This is the foot plate of a portal leg, welded under the leg and bolted to a truck plate. Datum: x from the leg's middle, y along travel.

- Truck plate below: x ±170, y -645 to 795. M16 threads at x ±125, y -624, 60, 300 and 774; 12 mm dowels at x 60, y -624 and 774.
- Leg walls above: outer faces at x ±160, y -600 and 750.
- Standing up from the truck: a gearbox with a 130 mm square flange at (66, 180), and on it a motor whose plug reaches out to y 256; sixteen screw heads, 13 mm across and 8 high, on 50 mm squares round x ±115, y -470 and 620; a switch with a 19 mm nut at (62, -480).
- A cable chain's end takes two M6 screws at x -63 and 1, y 778.

Hard braking can lift one end's pair of bolts with 20 kN. 24 a year.

Everything on the truck has to come up through this plate while it still carries the leg. I make it 340 x 1,440 mm, the truck's own outline, laser-cut from 20 mm S235.

It stands 45 mm beyond the leg at each end, so the outer bolts can be reached from outside. They sit 24 mm from the wall. With 20 kN on a pair, each bolt bends a strip of plate about twice 24 mm wide: 10,000 x 24 / (48 x 20² / 6) = 75 MPa, a third of the 225 MPa at which S235 of this thickness yields.

A 150 x 170 mm window passes the gearbox flange with 10 mm or more all round, and the motor's plug with 9 mm. Sixteen 17 mm holes clear the screw heads, which disappear within the plate's thickness. A 40 mm hole leaves room round the switch nut. Only 3.3 mm of steel would stand between it and the screw hole at (90, -495), too thin a web to laser-cut in 20 mm plate, so a slot 17 mm wide joins the two holes into one opening.

Welding pulls the plate, so the bolt and dowel holes are made afterwards, in the finished leg.

CAD program (build123d, mm):

```python
"""Leg sole."""

import math
from build123d import *

UP = (0, 0, 1)
RIGHT = (1, 0, 0)
BACK = (0, 1, 0)
CUT = Mode.SUBTRACT
CLEAR = {3: 3.4, 4: 4.5, 5: 5.5, 6: 6.6, 8: 9, 10: 11, 12: 13.5, 16: 17.5}


def grid(xs, ys, zs):
    return [(x, y, z) for x in xs for y in ys for z in zs]


def row(middle, pitch, count):
    return [middle + pitch * (k - (count - 1) / 2) for k in range(count)]


def aim(point, way):
    """The place at a point whose z axis looks along way."""
    return Plane(origin=point, z_dir=way).location


def carried(place, points):
    return [tuple((place * Pos(*p)).position) for p in points]


def shifted(points, way, distance):
    return [tuple(c + w * distance for c, w in zip(p, way)) for p in points]


DOWEL_D = 12
BLOCK_TOP = 48
BLOCK_HOLES = 50
CARRIAGE_T = 25
DECK_TOP = 282
TRAVEL_GAUGE, TRAVEL_PINION, TRAVEL_LANE = 230, (66, 180), 62  # x between the squares of screws, the gearbox's axis, and the switch's x
TRAVEL_CHAIN_X = -31
TRAVEL_CHAIN_HOLES = 64
LEG_PLATE_T = 20
TRUCK_Z = DECK_TOP + BLOCK_TOP
SOLE_Z = TRUCK_Z + CARRIAGE_T
LEG_BOTTOM = SOLE_Z + LEG_PLATE_T
TOE_Y = -600
HEEL_Y = 750
LEDGE = 45
TRUCK_W, TRUCK_Y = 340, (TOE_Y - LEDGE, HEEL_Y + LEDGE)
TRUCK_BLOCKS = grid(row(0, TRAVEL_GAUGE, 2), (-470, 620), [DECK_TOP])
LEG_BOLTS = grid((-125, 125), (TOE_Y - 24, 60, 300, HEEL_Y + 24), [LEG_BOTTOM])
LEG_DOWELS = grid([60], (TOE_Y - 24, HEEL_Y + 24), [LEG_BOTTOM])  # reamed when the portal stands square
TRAVEL_SWITCH = (TRAVEL_LANE, -480, SOLE_Z)
SOLE_CHAIN_HOLES = grid(row(TRAVEL_CHAIN_X, TRAVEL_CHAIN_HOLES, 2), [HEEL_Y + 28], [LEG_BOTTOM])


def boss(points, way, d, length, mode=Mode.ADD):
    with Locations(*(aim(p, way) for p in points)):
        Cylinder(d / 2, length, align=(Align.CENTER, Align.CENTER, Align.MIN), mode=mode)


def drill(points, way, d, depth):
    boss(shifted(points, way, -depth), way, d, depth, CUT)


def figure(corners, plane=Plane.XY):
    """The sketch of a closed outline; a corner's third number is its radius."""
    stations = []
    for before, corner, after in zip([corners[-1], *corners], corners, [*corners[1:], corners[0]]):
        p = Vector(*corner[:2])
        if len(corner) > 2 and corner[2]:
            a, b = (Vector(*before[:2]) - p).normalized(), (Vector(*after[:2]) - p).normalized()
            half, r = math.acos(a.dot(b)) / 2, corner[2]
            stations.append((p + a * r / math.tan(half), p + (a + b).normalized() * (r / math.sin(half) - r), p + b * r / math.tan(half)))
        else:
            stations.append((p,))
    with BuildSketch(plane) as sketch:
        with BuildLine():
            for here, ahead in zip(stations, stations[1:] + stations[:1]):
                if len(here) == 3:
                    ThreePointArc(*here)
                if (ahead[0] - here[-1]).length > 1e-6:
                    Line(here[-1], ahead[0])
        make_face()
    return sketch.sketch


def oblong(us, vs, r=0):
    return [(us[0], vs[0], r), (us[1], vs[0], r), (us[1], vs[1], r), (us[0], vs[1], r)]


def centred(w, h, r=0, at=(0, 0)):
    return oblong(row(at[0], w, 2), row(at[1], h, 2), r)


def across(axis, at):
    """The plane square to an axis: it holds (y, z), (x, z) or (x, y)."""
    return {"x": Plane.YZ.offset(at), "y": Plane.XZ.offset(-at), "z": Plane.XY.offset(at)}[axis]


def slab(corners, axis, a, b, mode=Mode.ADD):
    extrude(figure(corners, across(axis, a)), b - a, dir={"x": RIGHT, "y": BACK, "z": UP}[axis], mode=mode)


TRAVEL_DRIVE = Pos(*TRAVEL_PINION, DECK_TOP) * Rot(0, 0, 180)
CARRIAGE_TOP = BLOCK_TOP + CARRIAGE_T


def block_places(points, drive):
    return [Pos(*p) * Rot(*drive.orientation) for p in points]


def block_holes(points, drive):
    return [p for place in block_places(points, drive) for p in carried(place, grid(row(0, BLOCK_HOLES, 2), row(0, BLOCK_HOLES, 2), [CARRIAGE_TOP]))]


SWITCH_SCREW = min(block_holes(TRUCK_BLOCKS, TRAVEL_DRIVE), key=lambda p: math.dist(p, TRAVEL_SWITCH))  # the screw next to the switch

with BuildPart() as part:
    slab(oblong(row(0, TRUCK_W, 2), TRUCK_Y, 10), "z", SOLE_Z, LEG_BOTTOM)
    slab(centred(150, 170, 15, TRAVEL_PINION), "z", SOLE_Z, LEG_BOTTOM, CUT)
    drill(shifted(block_holes(TRUCK_BLOCKS, TRAVEL_DRIVE), UP, LEG_PLATE_T), UP, 17, LEG_PLATE_T)
    drill(shifted([TRAVEL_SWITCH], UP, LEG_PLATE_T), UP, 40, LEG_PLATE_T)
    with Locations(Plane(origin=TRAVEL_SWITCH, x_dir=Vector(*SWITCH_SCREW) - Vector(*TRAVEL_SWITCH), z_dir=UP).location):  # a slot in place of a thin web
        Box(math.dist(SWITCH_SCREW, TRAVEL_SWITCH), 17, LEG_PLATE_T, align=(Align.MIN, Align.CENTER, Align.MIN), mode=CUT)
    drill(LEG_BOLTS, UP, CLEAR[16], LEG_PLATE_T)
    drill(LEG_DOWELS, UP, DOWEL_D, LEG_PLATE_T)
    drill(SOLE_CHAIN_HOLES, UP, 6, LEG_PLATE_T)

result = part.part
```
